- Tilting shell of a robot's camera head: it carries the camera and covers the tilt servo.
- Datum: tilt axis along x, y to the rear, z up, camera level, millimetres.
- Servo horn: outer face at x = −22.5, M2 threads on the axis and 7.5 to either side, on a line that leans 50° rearward from upright.
- Pivot: flanged ball bearing, 10 outside, flange 11.5 × 1, whose inner face seats at x = 24.
- Camera: board 32 square, M2 holes on a 28 square, centred on the axis's height. It stands on four spacers, 3 long, that seat at y = −18. A lead socket projects 3.5 from its back, within 9 of the centre.
- Inside, the fixed bracket's arms have a 12.5 radius about the axis. Its base, from z = −23.5 to −21.5, has its front edge at y = 2.
- Travel 45° down, 70° up; stall torque 0.18 N m.
- 600 a year, dry rooms.

The shell weighs on a micro servo, so it is 1.5 mm aluminium, cut and folded from one piece: top, brow, face, two facets and two cheeks, joined by 45° bends.

The face is 36 mm wide and 35 high, enough for the camera's 28 mm hole square. The lead socket is 3.5 mm deep and the spacers only 3, so an 18 mm square window lets it through to the inside.

The cheeks are 45 mm apart inside, and each is only as large as its joint. The horn's cheek has an 11 mm radius, because the outer screws sit at 7.5 and their heads add 2. The bearing's cheek needs only 8.5 mm. Its seat is reamed to 9.99 mm for a light press, with the flange outside.

The camera's holes are drilled and the bearing's seat reamed after bending, because errors add up over the folds and would shift the camera or bind the pivot. Drilling does not true the face itself: the lens still tilts by the error of the face's two bends, and an offset in the tilt servo's zero takes that out.

The part in CadQuery (millimetres):

```python
"""Camera hood."""

from math import acos, atan2, cos, degrees, hypot, radians, sin, tan
import cadquery as cq

THIN = 1.5
CORNER = 1.5  # radius of free corners
M2_CLEAR = 2.4
MICRO_HORN_R = 7.5
MICRO_HORN_HOLES = [(0, MICRO_HORN_R), (0, 0), (0, -MICRO_HORN_R)]
HOOD_HALF, HOOD_TOP_HALF, HOOD_TOP, HOOD_FRONT, HOOD_REAR, HOOD_FACE = 24, 18, 24, 18, 19, 17.5
FACET_FROM, CHEEK_FROM, CHEEK_NECK = -8, 3, [(19, 10), (10, 4)]
PIVOT_CHEEK_R, HORN_CHEEK_R = 8.5, 11
BEARING_D = 10
BEARING_SEAT = BEARING_D - 0.01
TILT_LEAN = 50
CAMERA_PITCH = 28
CAMERA_WINDOW = 18


def polar(length, angle):
    return (length * cos(radians(angle)), length * sin(radians(angle)))


def setback(angle, t):
    """From a bend's outside corner to where the flat begins."""
    return 2 * t * tan(radians(angle) / 2)


def fold(plane, at, heading, width, angle, t):
    """A bend to the panel on plane, from the line through at; returns the bend and the flange's plane, x leading away from the bend."""
    root = cq.Plane(plane.location * cq.Location((at[0], at[1], 0), (0, 0, 1), heading))
    centre = 2 * t
    bend = (
        cq.Workplane(cq.Plane(root.origin, root.yDir, root.xDir))
        .rect(width, t, centered=(True, False))
        .revolve(angle, (0, centre), (-1, centre))
    )
    flange = (
        root.location
        * cq.Location((0, 0, centre))
        * cq.Location((0, 0, 0), (0, 1, 0), -angle)
        * cq.Location((0, 0, -centre))
    )
    return bend, cq.Plane(flange)


def touch(point, radius, side):
    """Where a line from point touches the circle about the origin."""
    x, y = point
    return polar(radius, degrees(atan2(y, x) + side * acos(radius / hypot(x, y))))


top = cq.Plane((0, 0, HOOD_TOP), (0, 1, 0), (0, 0, -1))
back, brow_h, facet_h = setback(45, THIN), HOOD_TOP - HOOD_FACE, HOOD_HALF - HOOD_TOP_HALF
brow_l, facet_l = hypot(brow_h, brow_h) - 2 * back, hypot(facet_h, facet_h) - 2 * back
top_from, flat, cheek_top = brow_h + back - HOOD_FRONT, HOOD_TOP_HALF - back, HOOD_TOP - facet_h - back
facet_at, facet_w, cheek_w = (FACET_FROM + HOOD_REAR) / 2, HOOD_REAR - FACET_FROM, HOOD_REAR - CHEEK_FROM

# top, with a round relief at the front of each facet
hood = (
    cq.Workplane(top)
    .moveTo(top_from, 0)
    .lineTo(top_from, HOOD_TOP_HALF)
    .lineTo(FACET_FROM - THIN, HOOD_TOP_HALF)
    .lineTo(FACET_FROM - THIN, flat)
    .threePointArc((FACET_FROM - THIN / 2, flat - THIN / 2), (FACET_FROM, flat))
    .lineTo(HOOD_REAR, flat)
    .lineTo(HOOD_REAR, 0)
    .mirrorX()
    .extrude(THIN)
)

# brow
bend, brow = fold(top, (top_from, 0), 180, 2 * HOOD_TOP_HALF, 45, THIN)
panel = cq.Workplane(brow).rect(brow_l, 2 * HOOD_TOP_HALF, centered=(False, True)).extrude(THIN)
hood = hood.union(bend).union(panel)

# face, with the camera's window and screw holes
bend, face = fold(brow, (brow_l, 0), 0, 2 * HOOD_TOP_HALF, 45, THIN)
lens = HOOD_FACE - back
panel = (
    cq.Workplane(face)
    .rect(lens + HOOD_FACE, 2 * HOOD_TOP_HALF, centered=(False, True))
    .center(lens, 0)
    .rarray(CAMERA_PITCH, CAMERA_PITCH, 2, 2)
    .circle(M2_CLEAR / 2)
    .extrude(THIN)
    .edges("|Y and <Z")
    .fillet(CORNER)
)
window = (
    cq.Workplane(face)
    .center(lens, 0)
    .rect(CAMERA_WINDOW, CAMERA_WINDOW)
    .extrude(THIN)
    .edges("|Y")
    .fillet(CORNER)
)
hood = hood.union(bend).union(panel.cut(window))

# facets and cheeks
for side, radius in ((1, PIVOT_CHEEK_R), (-1, HORN_CHEEK_R)):
    bend, facet = fold(top, (facet_at, side * flat), side * 90, facet_w, 45, THIN)
    rear = -side * facet_w / 2
    panel = (
        cq.Workplane(facet)
        .polyline([(0, rear), (facet_l, rear), (facet_l, rear + side * cheek_w), (0, -rear)])
        .close()
        .extrude(THIN)
    )
    hood = hood.union(bend).union(panel)
    bend, _ = fold(facet, (facet_l, rear + side * cheek_w / 2), 0, cheek_w, 45, THIN)

    start = (CHEEK_FROM, cheek_top)
    if side > 0:
        x, y = CHEEK_NECK[1]
        neck = [polar(radius, degrees(atan2(y, x))), CHEEK_NECK[1], CHEEK_NECK[0]]
        holes, hole_d = [(0, 0)], BEARING_SEAT
    else:
        neck = [touch(CHEEK_NECK[0], radius, -1), CHEEK_NECK[0]]
        holes, hole_d = [polar(y, 90 - TILT_LEAN) for _, y in MICRO_HORN_HOLES], M2_CLEAR
    cheek = (
        cq.Workplane("YZ", origin=(side * HOOD_HALF, 0, 0))
        .moveTo(HOOD_REAR, cheek_top)
        .lineTo(*start)
        .lineTo(*touch(start, radius, 1))
        .threePointArc((0, -radius), neck[0])
        .polyline(neck)
        .close()
        .pushPoints(holes)
        .circle(hole_d / 2)
        .extrude(-side * THIN)
        .edges("|X")
        .edges(">Y")
        .edges("<Z")
        .fillet(CORNER)
    )
    hood = hood.union(bend).union(cheek)

result = hood
```
